A ball screw runs in a pair of bearings, and a spacer is needed on each side of them. The same piece should serve both places.

- Shaft: 15 mm journal, with a shoulder at 20 mm on the front side and a lock nut on the rear, tightened to 20 N m.
- Bearing inner rings: bore 15; they need an abutment at least 20.6 across.
- Rear: the lip of a 22 x 32 x 7 seal runs on it. The seal spans 1.7 to 8.7 mm from the bearing.
- Front: it turns inside a fixed 22.6 mm passage. The shaft's shoulder must stand clear of the housing, which ends 7 mm from the bearing.
- It passes up to 7.2 kN from the shoulder into the bearing, at up to 3000 rpm.
- Greased bearings on one side, indoor dust on the other.
- 1,800 a year.

One sleeve is both a thrust collar and a seal track. The seal fixes the outside at 22 mm. After its 0.5 mm chamfers the end face is still 21 across, above the 20.6 that the bearing needs.

A length of 9.5 mm covers the whole seal at the rear. At the front it sets the shaft's shoulder 2.5 mm clear of the housing. So the same length suits both ends.

At 3000 rpm the lip rubs at π × 0.022 × 50 = 3.5 m/s and would wear a groove in soft steel. The sleeve is turned from C45 with stock left on, hardened to 48 HRC and ground all over. Grinding the outside to Ra 0.4 spares the lip, and grinding the ends square keeps the clamped bearings from being tilted. The bore is 15.02 H7, which slides onto the journal by hand.

The part in CadQuery (millimetres):

```python
"""Seal sleeve."""

import cadquery as cq

LEAD_IN, EDGE_BREAK = 0.5, 0.3
SLEEVE_D, SLEEVE_BORE, SLEEVE_L = 22, 15.02, 9.5  # one each side of the bearings, whose inner rings need an abutment of 20.6

sleeve = (
    cq.Workplane("XY")
    .circle(SLEEVE_D / 2)
    .extrude(SLEEVE_L)
    .faces("<Z or >Z")
    .edges()
    .chamfer(LEAD_IN)
    .faces(">Z")
    .workplane()
    .hole(SLEEVE_BORE)
    .edges(cq.selectors.RadiusNthSelector(0))
    .chamfer(EDGE_BREAK)
)

result = sleeve
```
